Body of an electrical cabinet on a welding machine: back, sides and front edge. Positions count from the middle of the back wall, seen from the front, in mm.

- Roof and floor sheets, 630 wide and 300 deep with 4 mm corner radii, are welded on. Their inner faces are 866 apart.
- The door's foam seal presses on the front edge. Along each side it lies between 292 and 304 from the middle.
- Above and below the opening it lies on two strips, 560 x 33 and 2 thick, welded between the front edges and flush with them. They stand between 400 and 433 from the middle.
- A device panel, 560 x 800, goes in from the front and stands on M6 spacers at (±250, ±370). With its devices it weighs 30 kg.
- The main switch has a 22 mm threaded neck through the back wall at (−235, 80).
- A 12 kg door hangs from hinges on the right side. Its lock turns a cam behind the left front edge, 15 above the middle; the cam reaches to 290 from the middle.
- Flux dust must stay out.
- 40 a year.

Back, sides and front edges come from one sheet with four bends, so the only long seams are those to roof and floor.

The front edges turn inward as 32 mm lips, to 283 mm from the middle. The seal then lies wholly on flat metal, with 9 mm of lip inside it, the lock's cam catches 7 mm of lip, and the lips stiffen the side that carries the hinges. Lips of 35 mm with strips of 33 mm leave an opening of 560 x 800 mm, exactly the panel's size. A slant that frees the width does not free the height, so the panel does not go in.

The 32 mm lips make the opening 566 mm wide. The strips must suit them: their designer is asked for 566 x 30 mm in place of 560 x 33 mm, standing between 403 and 433 mm from the middle. Strips of 560 x 33 mm would still keep the panel out, as they stand only 800 mm apart, and would leave a 3 mm gap at each end that lets dust in. With the new strips the opening is 566 x 806 mm, with 3 mm all round the panel, and the seal, which lies between 412 and 424 mm there, keeps 9 mm of strip inside it. The model does not include the strips.

DC01 sheet, 2 mm thick, folds to a 2 mm inside radius, so the outside corners match the 4 mm corners of roof and floor. The lips are folded first, while the press can still reach them.

Four 6.6 mm holes take the spacers' screws, and a 22.5 mm hole the switch. The shell is powder coated after welding.

CAD program (build123d, mm):

```python
"""Cabinet shell."""

from build123d import *

CLEAR = {3: 3.4, 4: 4.5, 5: 5.5, 6: 6.6, 8: 9, 10: 11, 12: 13.5, 16: 17.5, 20: 22}
SHEET_T = 2
CAB_W = 630
CAB_H = 870
CAB_Y = 650
CAB_Z = 700
CAB_LIP = 32  # the device panel passes between the lips with 3 mm on each side
CAB_D = 300
ISOLATOR_AT = (415, 1215)
BUTTON_HOLE = 22.5
PANEL_BOLTS = (500, 740)
Z = Vector(0, 0, 1)
DOWN = (Align.CENTER, Align.CENTER, Align.MAX)


def grid(across, along):
    return [(sx * across / 2, sy * along / 2) for sx in (-1, 1) for sy in (-1, 1)]


def on(z, points):
    return Locations(*[(x, y, z) for x, y in points])


def drilled(diameter, depth):
    Cylinder(diameter / 2, depth, align=DOWN, mode=Mode.SUBTRACT)


def outline(*points):
    """A polygon, whichever way round its corners are listed."""
    area = sum(a[0] * b[1] - b[0] * a[1] for a, b in zip(points, points[1:] + points[:1]))
    Polygon(*(points if area > 0 else points[::-1]), align=None)


def folded(points, length, plane):
    """Sheet along the corners of its mid-plane, all right angles, with bends of one thickness inside."""
    spots = [Vector(*p) for p in points]
    normals = [Z.cross(b - a).normalized() * (SHEET_T / 2) for a, b in zip(spots, spots[1:])]
    shifts = [normals[0], *[a + b for a, b in zip(normals, normals[1:])], normals[-1]]
    with BuildSketch(plane) as section:
        outline(*[tuple(p + s)[:2] for p, s in zip(spots, shifts)], *[tuple(p - s)[:2] for p, s in zip(spots[::-1], shifts[::-1])])
        for k in range(1, len(spots) - 1):
            inward = shifts[k] if normals[k - 1].cross(normals[k]).Z > 0 else -shifts[k]
            fillet(section.vertices().sort_by_distance(spots[k] + inward)[0], SHEET_T)
            fillet(section.vertices().sort_by_distance(spots[k] - inward)[0], 2 * SHEET_T)
    extrude(section.sketch, length / 2, both=True)


CAB_MID = CAB_Z + CAB_H / 2
ISOLATOR_HOLE = (ISOLATOR_AT[0] - CAB_Y, ISOLATOR_AT[1] - CAB_MID)

t = SHEET_T / 2
side = [(CAB_W / 2 - t, t), (CAB_W / 2 - t, CAB_D - t), (CAB_W / 2 - CAB_LIP, CAB_D - t)]
with BuildPart() as shell:
    folded([(-x, z) for x, z in side[::-1]] + side, CAB_H - 2 * SHEET_T, Plane.XZ)
    with on(SHEET_T, grid(*PANEL_BOLTS)):
        drilled(CLEAR[6], SHEET_T)
    with on(SHEET_T, [ISOLATOR_HOLE]):
        drilled(BUTTON_HOLE, SHEET_T)

result = shell.part
```
